- Carries 63 A from a clamped supply wire to a breaker's bimetal strip, and lets the strip be set once at the factory.
- Datum: terminal screw's axis x 0, outward positive; the face that the screw stands on is z 0.
- Screw: M5 at 2 N·m, pressing down with about 2 / (0.2 x 0.005) = 2,000 N. A steel cage, 7.6 mm wide inside, draws the wire up underneath. It is slipped on over the outer end.
- Case, inner wall: x -5.4 to -4.2, with a slot 5.8 mm wide from z -1.65 to 0.05. A 2 mm square opening, centred at z -9.1, lets the setting screw's key through.
- Case, outer end: a slot 5.8 mm wide from x 4.95, with shoulders at z 2.2.
- Bimetal: 9 mm wide, with its foot at x -8.7, from z -17.9 to -14.7.
- Setting screw: M1.6 at z -9.1, head 1.6 mm high. Backed out against the inner wall, it must shift the bimetal for good.
- Air to 40 °C outside the case.
- 300,000 a year.

One piece must conduct, take the screw's thrust and bend permanently when the bimetal is set. Copper does all three. It is stamped from 1.6 mm strip, tapped, and tinned for the wire contact.

At 5.6 mm wide it carries 63 / 8.96 = 7 A/mm², rising to 63 / 6.4 = 9.8 A/mm² beside the tapped hole. Over the 22 mm to the bimetal that costs about 0.17 W.

The outer end turns up and has ears 7.4 mm wide. They pass through the 7.6 mm cage but not down the 5.8 mm slot, so the tongue hangs on the shoulders. The inner wall's slot holds its other side.

The inner end turns down into a tail with the bimetal at its foot. The M1.6 hole lies partway down, so the setting screw bends the tail and swings the strip. The strip's thickness gives that thread 1.6 / 0.35 = 4.6 turns. Tail and screw head take 3.2 mm of the 3.3 mm before the wall.

The part in build123d (millimetres):

```python
"""Supply tongue. Backed out against the pocket's wall, the calibration screw bends the tail for good and swings the bimetal toward tripping; it is then eased."""

from build123d import *

CUT = Mode.SUBTRACT
SCREW_X = 31.5
EAR_Z = 30.7
TONGUE_Z, TONGUE_T, TONGUE_W, TONGUE_R, TIP_X, TIP_Z = 26.9, 1.6, 5.6, 1.3, 37.3, 32.5
EARS = (7.4, TIP_Z - EAR_Z - 0.05)  # the tip hangs on the shoulders of its mouth
TONGUE_TOP = TONGUE_Z + TONGUE_T
TAIL_X = 22.8
TAIL_Z = 10.6
ADJUST_Z = 19.4
ADJUST_D = 1.6


def strip(path, t, w, r, plane=Plane.XZ):
    """Strip t x w, bent at inside radius r along a centre line."""
    with BuildPart() as bent:
        with BuildLine(plane) as line:
            FilletPolyline(path, radius=r + t / 2)
        with BuildSketch(Plane(line.line @ 0, x_dir=plane.z_dir, z_dir=line.line % 0)):
            Rectangle(w, t)
        sweep()
    return bent.part


def tongue_path(inner, tail=None):
    z, tip = -TONGUE_T / 2, TIP_X - SCREW_X
    path = [(tip, TIP_Z - TONGUE_TOP), (tip, z), (inner - SCREW_X, z)]
    return path + [(inner - SCREW_X, tail - TONGUE_TOP)] if tail else path


SUPPLY_TONGUE = (tongue_path(TAIL_X + TONGUE_T / 2, TAIL_Z), TONGUE_T, TONGUE_W, TONGUE_R)


def make_tongue(sizes):
    with BuildPart() as tongue:
        add(strip(*sizes))
        with Locations((TIP_X - SCREW_X, 0, TIP_Z - TONGUE_TOP - EARS[1] / 2)):
            Box(TONGUE_T, *EARS)
    return tongue.part


with BuildPart() as tongue:
    add(make_tongue(SUPPLY_TONGUE))
    with Locations(Pos(TAIL_X - SCREW_X, 0, ADJUST_Z - TONGUE_TOP) * Rot(0, 90, 0)):
        Cylinder(ADJUST_D / 2, 3 * TONGUE_T, mode=CUT)  # M1.6 for the calibration screw

result = tongue.part
```
